This plate is the flank on which a steel coil rests, under a 12 mm rubber pad. Two such flanks make a V. From the V's middle (u) and the deck (z), in mm:

- the flank leans 22° from level; its upper edge is at u = 522, z = 205, and its foot meets a base plate whose top is at z = 10;
- six 10 mm ribs support it, 440 apart, over a saddle width of 2240;
- M16 hexagon bolts at u = 156, x = ±340 and ±1020, must be tightened from above with a socket once the wedge is complete;
- coils touch the pad between u = 225 and 300;
- in a hard stop the coil presses with 110 kN, square to the flank, over at least 1.1 m;
- contact adhesive between pad and flank carries the drag of a coil that settles;
- the pad must be replaceable, and its edges must not lift.

Yearly need: 160.

Between ribs the plate works as a short beam. 110 kN over 1.1 m is 100 N/mm, and on a 440 mm span that bends it by about 1.6 kN m. If a strip 300 mm wide shares it, 15 mm of plate sees roughly 140 MPa, so S235 holds but I would not go thinner.

The angle and the two end heights give a length of 483 mm.

Four 80 mm holes lie over the deck bolts, 395 mm down from the upper edge, wide enough for a socket at a slant. They end below the line where the smallest coil touches. Eight M8 threads hold the pad in two rows, 45 and 350 mm down, so the coils bear between the rows. The big holes are cut with the outline, and the M8 ones are drilled and tapped after welding.

The part in CadQuery (millimetres):

```python
"""Wedge slope, drawn flat: the origin is the middle of its underside, y runs up the slope, and the pad lies on the face z = WEDGE_T."""

import math
import cadquery as cq

SADDLE_W = 2240
SADDLE_H = 205
SLOPE = 22
BASE_T = 10
WEDGE_T = 15
SADDLE_BOLT_XS, ACCESS_D, ACCESS_S = (-1020, -340, 340, 1020), 80, 395
PAD_SCREWS = [(x, -s) for x in (-940, -280, 280, 940) for s in (45, 350)]
SIN, COS = math.sin(math.radians(SLOPE)), math.cos(math.radians(SLOPE))
SLOPE_L = (SADDLE_H - BASE_T - WEDGE_T * COS) / SIN


def shifted(points, at):
    return [(x + at[0], y + at[1]) for x, y in points]


SLOPE_SCREWS = shifted(PAD_SCREWS, (0, SLOPE_L / 2))
ACCESS_HOLES = [(x, SLOPE_L / 2 - ACCESS_S) for x in SADDLE_BOLT_XS]

result = (
    cq.Workplane("XY")
    .rect(SADDLE_W, SLOPE_L)
    .extrude(WEDGE_T)
    .faces(">Z")
    .workplane(origin=(0, 0, WEDGE_T))
    .pushPoints(ACCESS_HOLES)
    .hole(ACCESS_D)
    .faces(">Z")
    .workplane(origin=(0, 0, WEDGE_T))
    .pushPoints(SLOPE_SCREWS)
    .hole(8)
)
```
